Wall-hung control cabinet for a lifting machine in a dusty workshop. Design its body: back and both sides. Sizes are from the middle of the back's outer face, seen from the front.
- It hangs on four M8 bolts at ±160 across and ±208 up, and carries about 12 kg of equipment and door.
- Separate top and bottom plates, 1.5 mm thick, are welded over its ends. The whole is 400 wide and 500 high.
- A 350 x 450 mounting panel goes in from the front, ready wired.
- The door's sealing strip, 10 wide with a 390 x 490 outline, must land, down both sides, on a flat face 225 from the back.
- Right side: two button boxes, M4 screws at heights 109, 153, 181 and 225, 57 out; one M25 cable gland at height -20, 40 out.
- Left side: two hinges at heights ±160, each with two 4 mm rivets 40 apart, 214.5 out.
- 120 a year.

The body needs a back, two sides and a flat rim for the seal, and one sheet can give all of them. I laser-cut it from 1.5 mm DC01 with every hole in the flat, then make four bends at 1.5 mm inside radius. At 120 a year that needs no tooling and leaves no vertical seam to weld or seal.

The height is 497 mm, so that the two 1.5 mm end plates bring it to 500. At the front each side turns in by 20 mm. The seal lies from 5 to 15 mm inside the edge, so it lands wholly on this return. The returns leave an opening of 360 mm, and the 350 mm panel passes with 5 mm on each side. They also stiffen the free edges, where the hinges pull.

The rivet holes sit 10.5 mm behind the front face, clear of the bend. The bolt holes are 9 mm for M8, the gland's hole 25.5 mm.

The part in CadQuery (millimetres):

```python
"""Cabinet shell, lying on its back: from the middle of the back's outer face, x runs to the right, y up the cabinet and z out to the door."""

import cadquery as cq

SIDES = (-1, 1)
CLEAR = {4: 4.5, 5: 5.5, 6: 6.6, 8: 9, 10: 11, 12: 13.5, 16: 17.5}


def corners(x, y):
    return [(sx * x, sy * y) for sx in SIDES for sy in SIDES]


CABINET_W = 400
CABINET_H = 500
CABINET_D = 225
SHEET = 1.5
SHEET_R = 1.5
RETURN = 20
DOOR_GAP = 3
CABINET_BOLTS = corners(160, 208)
BUTTON_BOX_Z = 57
BUTTON_BOX_Y = (131, 203)
BUTTON_BOX_SCREWS = (-22, 22)
BUTTON_GLAND = (-20, 40)  # y and z in the right side
GLAND_HOLE = 25.5
HINGE_Y, HINGE_RIVETS = (-160, 160), corners(12, 20)
RIVET_HOLE = 4.1


def rounded_block(width, depth, radius):
    """A block as long as the shell, rounded along its length."""
    return (
        cq.Workplane("XZ", origin=(0, 0, CABINET_D / 2))
        .rect(width, depth)
        .extrude(SHELL_H / 2, both=True)
        .edges("|Y")
        .fillet(radius)
    )


SHELL_H = CABINET_H - 2 * SHEET
SHELL_SIDE_HOLES = [(CLEAR[4], [(y + dy, BUTTON_BOX_Z) for y in BUTTON_BOX_Y for dy in BUTTON_BOX_SCREWS]), (GLAND_HOLE, [BUTTON_GLAND])]
SEAM = CABINET_D + DOOR_GAP / 2
SHELL_RIVETS = [(y + dy, SEAM + dz) for y in HINGE_Y for dz, dy in HINGE_RIVETS if dz < 0]

# Bent sheet, open at both ends and between the returns
piece = (
    rounded_block(CABINET_W, CABINET_D, SHEET_R + SHEET)
    .cut(rounded_block(CABINET_W - 2 * SHEET, CABINET_D - 2 * SHEET, SHEET_R))
    .cut(cq.Workplane("XY", origin=(0, 0, CABINET_D)).box(CABINET_W - 2 * RETURN, SHELL_H, RETURN))
)

# Bolt holes in the back
piece = (
    piece.copyWorkplane(cq.Workplane("XY"))
    .pushPoints(CABINET_BOLTS)
    .circle(CLEAR[8] / 2)
    .cutBlind(SHEET)
)

# Button box and gland holes in the right side
for d, places in SHELL_SIDE_HOLES:
    piece = (
        piece.copyWorkplane(cq.Workplane("YZ", origin=(CABINET_W / 2, 0, 0)))
        .pushPoints(places)
        .circle(d / 2)
        .cutBlind(-SHEET)
    )

# Hinge rivets in the left side
piece = (
    piece.copyWorkplane(cq.Workplane("YZ", origin=(-CABINET_W / 2, 0, 0)))
    .pushPoints(SHELL_RIVETS)
    .circle(RIVET_HOLE / 2)
    .cutBlind(SHEET)
)

result = piece
```
